This bracket hangs a drone's stabilised camera under the nose. Take the point where the roll axis meets the roll motor's rear face as zero: the 22 mm motor is held there by two M2 screws 9 mm apart, and the bracket hangs from a rubber-mounted plate 56 mm higher, by two screws 11 mm either side and 11.5 mm ahead, reaching it through 10 mm holes in a fixed plate whose underside is 46 mm up. In front of the motor a yoke rolls 30 degrees each way, with 22 mm drums centred 31 mm ahead whose ends lie 28.5 mm out; the moving parts weigh under 90 g and see 10 g in a landing, cooling air and the camera's leads must pass up through the bracket, and it must never touch the fixed plate. Yearly need: 2,000.

The shape has to combine a hanger, an air scoop and a motor mount, so one moulding in PA6-GF30 replaces several brackets. The shell's walls are 1.8 mm. The cheeks on its sides are solid between their slots, over 5 mm thick in places, and will show sink marks there; they carry no load.

Two hollow posts, about 6 mm across at the top, rise through the 10 mm holes and take tapping screws. The bracket's top edge stops 2 mm below the fixed plate, so it can swing.

The motor sits on a leg 3 mm thick, with a shallow saddle that locates it. At 10 g, 8.8 N acting 31 mm ahead gives 273 N·mm. The weakest section runs through the two 2.4 mm screw holes, where 17.2 × 3 mm is left: 273/25.8 = 11 MPa.

At full roll the drums rise 28.5 × sin 30° + 11 × cos 30° = 23.8 mm above the axis, higher than the bracket's floor at 21.5 mm. The floor therefore slopes up toward the front, over the drums. Three front slots admit air, and a slot in the floor passes the leads. The slots in the side cheeks are blind: they core the cheeks and admit no air. These slots, the front slots and the leg's screw holes all lie across the mould's draw and need slides.

CAD program (FreeCAD, mm):

```python
"""Nose bracket. z is up and the front is toward -y; the brief's zero lies at (0, -67, 30)."""

import math

import FreeCAD as App
import Part
from FreeCAD import Vector

ROOT_TOP = 76
PLATE = 2
DECK = ROOT_TOP + PLATE
DRAFT = 1
M2_CLEAR = 2.4
GIMBAL_Y, GIMBAL_Z = -98, 30
DRUM_D = 22
DRUM_LONG = 9
STATOR_SCREWS = 9
YOKE_THICK = 2
YOKE_DEEP = 20
LEG_Y, LEG_THICK = GIMBAL_Y + YOKE_DEEP + YOKE_THICK + DRUM_LONG, 3
NOSE_TOP, NOSE_LOW, NOSE_WIDE, NOSE_WALL = ROOT_TOP - 2, 51.5, 40, 1.8
NOSE_SIDE = [(-98, NOSE_TOP), (-96.5, 62), (-86, NOSE_LOW), (LEG_Y + LEG_THICK, NOSE_LOW), (LEG_Y + LEG_THICK + 0.4, NOSE_TOP)]  # y, z
CHEEK, CHEEK_X = [(-96, 71.5), (-94.5, 61), (-85, 52.5), (-74, 55), (-72.5, 71.5)], 28
CHEEK_SLOTS, CHEEK_SLOT_Z, CHEEK_HOLE, NOSE_VENTS, NOSE_VENT_Z = (-89.5, -84, -78.5), 65, (-82.5, 57), (-11, 0, 11), 66
DAMPER_GAP = 8
HANGER = (11, -78.5)
HANGER_D = 6
NOSE_CABLE = (3.5, -70)
DAMPER_Z = DECK + DAMPER_GAP
SIDE_VIEW = App.Placement(Vector(0, 0, 0), App.Rotation(Vector(1, 1, 1), 120))  # x, y, z become y, z, x


def both_sides(half):
    """Places on the +x side, followed by their mirror images."""
    return [*half, *((-p[0], *p[1:]) for p in reversed(half) if p[0])]


def rounded(corners, z=0.0, inset=0.0):
    """A wire through convex corners (x, y, radius) at height z, moved inward by inset."""
    points = [Vector(x, y, z) for x, y, _ in corners]
    bends = []
    for i, (_, _, radius) in enumerate(corners):
        back = (points[i - 1] - points[i]).normalize()
        ahead = (points[(i + 1) % len(points)] - points[i]).normalize()
        half = back.getAngle(ahead) / 2
        inward = (back + ahead).normalize()
        tip = points[i] + inward * (inset / math.sin(half))
        r = radius - inset if radius else 0
        reach = r / math.tan(half)
        bends.append((tip + back * reach, tip + inward * (r / math.sin(half) - r), tip + ahead * reach, r))
    edges = []
    for i, (start, middle, end, r) in enumerate(bends):
        if r:
            edges.append(Part.Arc(start, middle, end).toShape())
        edges.append(Part.LineSegment(end, bends[(i + 1) % len(bends)][0]).toShape())
    return Part.Wire(edges)


def tapered(corners, z, height, taper):
    """A solid on rounded corners at z that narrows by taper degrees over its height."""
    inset = abs(height) * math.tan(math.radians(taper))
    return Part.makeLoft([rounded(corners, z), rounded(corners, z + height, inset)], True, True)


def slot(x, y, length, width, z=0.0, upright=False):
    """A round-ended slot's wire, along x or upright along y."""
    centre = Vector(x, y, z)
    along = Vector(0, 1, 0) if upright else Vector(1, 0, 0)
    side = Vector(-along.y, along.x, 0) * (width / 2)
    a, b = centre - along * ((length - width) / 2), centre + along * ((length - width) / 2)
    tip = along * (width / 2)
    return Part.Wire([
        Part.LineSegment(a - side, b - side).toShape(),
        Part.Arc(b - side, b + tip, b + side).toShape(),
        Part.LineSegment(b + side, a + side).toShape(),
        Part.Arc(a + side, a - tip, a - side).toShape(),
    ])


def side_pair(shape):
    """A shape drawn in the side view, placed on the +x side and on the -x side."""
    opposite = shape.mirror(Vector(0, 0, 0), Vector(0, 0, 1))
    return [s.transformed(SIDE_VIEW.toMatrix()) for s in (shape, opposite)]


def nose_body(wall=0.0):
    """The middle of the nose bracket; with wall, the room so far inside it."""
    side = [(y, z + (z == NOSE_TOP) * wall * 2, r) for (y, z), r in zip(NOSE_SIDE, (0, 10, 8, 0, 0))]
    body = Part.Face(rounded(side, -NOSE_WIDE, wall)).extrude(Vector(0, 0, 2 * NOSE_WIDE))
    body = body.transformed(SIDE_VIEW.toMatrix())
    plan = both_sides([(NOSE_WIDE / 2 - wall, NOSE_SIDE[0][0] - 0.5 + wall, 7 - wall), (NOSE_WIDE / 2 - wall, LEG_Y + 10, 0)])
    return body.common(tapered(plan, NOSE_TOP + wall, NOSE_LOW - NOSE_TOP - 3, DRAFT))


def make_nose_bracket():
    hangers = both_sides([HANGER])

    # a cheek on each side, cored by its slots
    cheek = tapered([(y, z, 4) for y, z in CHEEK], NOSE_WIDE / 2 - 5, CHEEK_X - NOSE_WIDE / 2 + 5, 3)
    cheek = cheek.makeFillet(1.5, [e for e in cheek.Edges if abs(e.CenterOfMass.z - CHEEK_X) < 1e-4])
    bracket = nose_body().fuse(side_pair(cheek)).removeSplitter()
    bracket = bracket.cut(nose_body(NOSE_WALL))

    low = NOSE_WIDE / 2 + 0.5
    deep = CHEEK_X - NOSE_WIDE / 2
    spread = 2 * deep * math.tan(math.radians(DRAFT))
    slots = []
    for y, z, length, width, upright in [*((y, CHEEK_SLOT_Z, 7.5, 2.4, True) for y in CHEEK_SLOTS), (*CHEEK_HOLE, 7, 2.6, False)]:
        slots += side_pair(Part.makeLoft([
            slot(y, z, length, width, low, upright),
            slot(y, z, length + spread, width + spread, low + deep, upright),
        ], True, True))
    bracket = bracket.cut(slots)

    # air inlets
    front = App.Placement(Vector(0, NOSE_SIDE[0][0] - 1, 0), App.Rotation(Vector(1, 0, 0), 90))
    vents = [
        Part.Face(slot(x, NOSE_VENT_Z, 10, 4.5, upright=True)).extrude(Vector(0, 0, -8)).transformed(front.toMatrix())
        for x in NOSE_VENTS
    ]
    bracket = bracket.cut(vents)

    # the leg that carries the roll motor
    back = Vector(0, 1, 0)
    outline = [
        Vector(x, LEG_Y, z)
        for x, z in both_sides([(DRUM_D / 2, GIMBAL_Z), (DRUM_D / 2 + 1, GIMBAL_Z + 5.4), (DRUM_D / 2 + 4, NOSE_LOW)])
    ]
    drum = Part.Arc(outline[-1], Vector(0, LEG_Y, GIMBAL_Z - DRUM_D / 2), outline[0]).toShape()
    leg = Part.Face(Part.Wire(Part.makePolygon(outline).Edges + [drum])).extrude(back * LEG_THICK)
    leg = leg.cut([
        Part.makeCylinder(M2_CLEAR / 2, LEG_THICK, Vector(x, LEG_Y, GIMBAL_Z), back)
        for x in (-STATOR_SCREWS / 2, STATOR_SCREWS / 2)
    ])

    # a saddle on it locates the motor
    outline = [
        Vector(x, LEG_Y, z)
        for x, z in both_sides([(DRUM_D / 2 + 1, GIMBAL_Z + 5.4), (DRUM_D / 2 + 4, NOSE_LOW)])
    ]
    saddle = Part.Face(Part.makePolygon(outline + outline[:1])).extrude(Vector(0, -1, 0))
    saddle = saddle.cut(Part.makeCylinder(DRUM_D / 2 + 0.2, 1, Vector(0, LEG_Y, GIMBAL_Z), Vector(0, -1, 0)))
    bracket = bracket.fuse(leg).fuse(saddle).removeSplitter()

    # two hollow posts reach up to the damper plate
    posts, bores = [], []
    for x, y in hangers:
        posts.append(Part.makeCone(HANGER_D / 2 + 0.6, HANGER_D / 2, DAMPER_Z - NOSE_LOW - 1, Vector(x, y, NOSE_LOW + 1)))
        bores.append(Part.makeCone(2.2 / 2, 2.4 / 2, 9, Vector(x, y, DAMPER_Z - 9)))
        bores.append(Part.makeCone(2.1, 1.6, DAMPER_Z - NOSE_LOW - 11, Vector(x, y, NOSE_LOW)))
    bracket = bracket.fuse(posts).removeSplitter().cut(bores)

    # the gimbal's leads pass with their plugs on
    leads = Part.Face(slot(0, NOSE_CABLE[1] - 1.5, 12, 7, NOSE_LOW)).extrude(Vector(0, 0, NOSE_WALL))
    return bracket.cut(leads).removeSplitter()


result = make_nose_bracket()
Part.show(result)
```
